This is the pressure body of an LED lamp on a towed sled, at 300 m (3.0 MPa).

Depths from its front face:
- Window: sapphire, 50 × 6 mm, standing 2 mm proud, sealed by an O-ring of 42 mm inside and 2 mm cord. A 74 mm bezel clamps it with four M3 screws on a 60 mm circle, the first at 30°, 5.5 mm deep.
- Reflector: 37.6 mm across, from 5.4 mm; its 54 mm foot starts at 14.4 mm.
- Heat sink: 57.9 mm across, 16.4 to 39.4 mm deep, giving off 35 W.
- Rear face at 112 mm. The cap's piston fits a 58 mm bore with two O-rings of 2.5 mm cord; four M2.5 screws on a 64 mm circle, the first at 45°.
- From 24 mm back it lies in a 70 mm saddle under steel bands.

It gets knocked on deck and lives in salt water. 40 a year.

Titanium grade 2 needs no coat that a band or a knock could chip. It conducts poorly, but through a 6 mm wall round the sink 35 W costs only 35 × 0.006/(17 × 0.0042) ≈ 3 K. The piece is turned from hollow bar, then grooved and tapped on a mill.

Between the 58 mm bore and the saddle's 70 mm the wall is 6 mm, at 3.0 × 35/6 = 18 MPa. The head grows to 74 mm, the bezel's size, to make room for its screws.

The window sits 4 mm deep on a shelf 7 mm thick with a 38 mm opening, which the reflector enters. The water's 5.9 kN on the window shears the shelf at about 8 MPa where the O-ring's groove thins it. The bore starts 11 mm deep, 3 mm behind the bezel's tapping holes.

At the rear a 17° lead-in opens to 59.8 mm, so the O-rings enter without being cut.

The model, in CadQuery:

```python
"""Light housing. z = 0 is the bezel's outer face; the housing's own front face lies at z = -8, and depth runs toward -z."""

import cadquery as cq

PITCH = {2: 0.4, 2.5: 0.45, 3: 0.5, 4: 0.7, 5: 0.8, 6: 1, 8: 1.25}
TAP_DRILL = {2: 1.6, 2.5: 2.05, 3: 2.5, 4: 3.3, 5: 4.2, 6: 5, 8: 6.8}
PILOT_PITCHES = 3  # a blind tapping hole goes this far past its thread
SEAL_GROOVE = {1.5: (2.1, 1.15), 2: (2.7, 1.5), 2.5: (3.3, 1.9)}  # cord: width, depth
SEAL_LEAD_IN = {1.5: (0.6, 2), 2.5: (0.9, 3)}  # cord: rise, length; a 17 degree ramp whose mouth is wider than the fitted ring, to ISO 3601-2
BEZEL_THREAD = 6.5
LIGHT_CAP_THREAD = 5.5
PORT_PLAY = 0.4
PORT_PILOT = 2
LIGHT_L, LIGHT_HEAD, LIGHT_D, LIGHT_HEAD_L = 132, 74, 70, 28
LIGHT_BEZEL_T = 8
LIGHT_BEZEL_PCD = 60
LIGHT_PORT, LIGHT_PORT_T, LIGHT_THROAT, LIGHT_BORE, LIGHT_BORE_FROM = 50, 6, 38, 58, 19
LIGHT_FACE_SEAL, LIGHT_CAP_SEAL = (42, 2), (54, 2.5)
LIGHT_FLANGE = 12
LIGHT_CAP_PCD = 64
LIGHT_BACK = LIGHT_FLANGE - LIGHT_L


def half_section(points):
    """(radius, z) corners, to be revolved about z."""
    return cq.Workplane("XZ").polyline(points).close()


def pilot_depth(size, thread):
    return thread + PILOT_PITCHES * PITCH[size]


def tap(body, plane, pcd, first, size, thread):
    """Four blind tapped holes on a pitch circle, the first at the given angle."""
    spots = body.copyWorkplane(cq.Workplane(plane)).polarArray(pcd / 2, first, 360, 4)
    body = spots.hole(size, thread)
    spots = body.copyWorkplane(cq.Workplane(plane)).polarArray(pcd / 2, first, 360, 4)
    return spots.hole(TAP_DRILL[size], pilot_depth(size, thread))


def top(z):
    return cq.Plane(origin=(0, 0, z), xDir=(1, 0, 0), normal=(0, 0, 1))


def underside(z):
    """Looks down z; its y runs the other way, so angles change sign."""
    return cq.Plane(origin=(0, 0, z), xDir=(1, 0, 0), normal=(0, 0, -1))


def face_groove(z, seal):
    width, depth = SEAL_GROOVE[seal[1]]
    r = seal[0] / 2
    return half_section([(r, z - depth), (r + width, z - depth), (r + width, z), (r, z)]).revolve(360, (0, 0), (0, 1))


def seal_lead_in(housing_bore, z, seal):
    rise, length = SEAL_LEAD_IN[seal[1]]
    return [(housing_bore / 2 + rise, z), (housing_bore / 2, z + length)]


LIGHT_SEAT = PORT_PILOT - LIGHT_BEZEL_T - LIGHT_PORT_T
LIGHT_OUTSIDE = [(LIGHT_HEAD / 2, -LIGHT_BEZEL_T), (LIGHT_HEAD / 2, -LIGHT_HEAD_L), (LIGHT_D / 2, -LIGHT_HEAD_L - 3), (LIGHT_D / 2, LIGHT_BACK)]
LIGHT_INSIDE = [*seal_lead_in(LIGHT_BORE, LIGHT_BACK, LIGHT_CAP_SEAL), (LIGHT_BORE / 2, -LIGHT_BORE_FROM), (LIGHT_THROAT / 2, -LIGHT_BORE_FROM)]
LIGHT_MOUTH = [(LIGHT_THROAT / 2, LIGHT_SEAT), ((LIGHT_PORT + PORT_PLAY) / 2, LIGHT_SEAT), ((LIGHT_PORT + PORT_PLAY) / 2, -LIGHT_BEZEL_T)]

housing = half_section(LIGHT_OUTSIDE + LIGHT_INSIDE + LIGHT_MOUTH).revolve(360, (0, 0), (0, 1))
housing = housing.cut(face_groove(LIGHT_SEAT, LIGHT_FACE_SEAL))
housing = tap(housing, top(-LIGHT_BEZEL_T), LIGHT_BEZEL_PCD, 30, 3, BEZEL_THREAD)
housing = tap(housing, underside(LIGHT_BACK), LIGHT_CAP_PCD, -45, 2.5, LIGHT_CAP_THREAD)

result = housing
```
